At the front left of a simulator, this member rises from a sliding arm to the corner of the screen bracket. Datum is the point where its centreline meets the arm's, with x rearward, y inward and z up. The arm is a level 34 mm round tube that runs back along +x. At the top, the member is welded under a level steel plate, centred at (43, 176, 377). That plate passes down 80 N at its centre, and 90 N that acts 366 mm behind and 366 mm outboard of it. The screens' mass is centred 55 mm above the plate, and the cockpit accelerates at up to 0.4 g in any level direction. 200 are built a year.

The worst section is the lower weld. Fore-and-aft, the weights make 80 × 0.043 + 90 × 0.409 = 40 N m. Acceleration adds 0.4 × 170 N × 0.432 m = 29 N m. Sideways the two weights almost cancel, because one lies inboard of the arm and the other outboard.

A 34 × 2.5 mm tube in S355 has a section modulus of 1,816 mm³, so about 70 N m gives 38 MPa. The arm's diameter is kept, so that both tubes share one mitre outline and can be welded all round.

The centreline is 418 mm long. The lower end is cut to halve the 84° between the tubes. The upper end is cut level, 26° off square, and seats flat under the plate. Both are saw cuts, with nothing to machine.

The part in CadQuery (millimetres):

```python
"""Left upright. Drawn lying along x from the point where its centreline meets the arm's, with z as near to rearward as can be. The points in the code are measured from the simulator's middle, at floor level."""

import math

import cadquery as cq

SHEET = 3.04
TUBE_WALL = 2.5
BRIDGE_END = (745, 90, 1018)
SCREEN_PLAY = 0.6
SOCKET_END, ELBOW_X, ARM_D = -795, -1103, 34
SCREEN = (45, 90)
SCREEN_X = -1060
SCREEN_Y = 424
SCREEN_Z = 1450
HEAD_PLATE_T = 6.35
X = cq.Vector(1, 0, 0)
Z = cq.Vector(0, 0, 1)


def around(angle, point, side=1):
    """The point, with its y reversed if side is -1, then turned about z by angle."""
    x, y, z = point[0], side * point[1], point[2]
    c, s = math.cos(math.radians(angle)), math.sin(math.radians(angle))
    return cq.Vector(x * c - y * s, x * s + y * c, z)


def bridge_end(node, side):
    return around(node, BRIDGE_END, side)


KNEE = bridge_end(-120, -1)
SOCKET_TIP, ELBOW = cq.Vector(SOCKET_END, KNEE.y, KNEE.z), cq.Vector(ELBOW_X, KNEE.y, KNEE.z)
UPRIGHT_TOP = cq.Vector(SCREEN_X, -SCREEN_Y, SCREEN_Z - SCREEN[1] / 2 - SCREEN_PLAY - SHEET - HEAD_PLATE_T)
d = ARM_D

length = (UPRIGHT_TOP - ELBOW).Length
along = (UPRIGHT_TOP - ELBOW).normalized()
place = cq.Plane(origin=(0, 0, 0), xDir=along, normal=X - along * X.dot(along))
mitre = place.toLocalCoords((SOCKET_TIP - ELBOW).normalized() - along)
level = place.toLocalCoords(Z)


def beyond(origin, normal):
    """A block that covers the tube's waste on the normal's side of a cut."""
    return cq.Workplane(cq.Plane(origin=origin, normal=normal)).rect(10 * d, 10 * d).extrude(5 * d)


result = (
    cq.Workplane("YZ")
    .workplane(offset=-2 * d)
    .circle(d / 2)
    .circle(d / 2 - TUBE_WALL)
    .extrude(length + 4 * d)
    .cut(beyond((0, 0, 0), mitre))
    .cut(beyond((length, 0, 0), level))
)
```
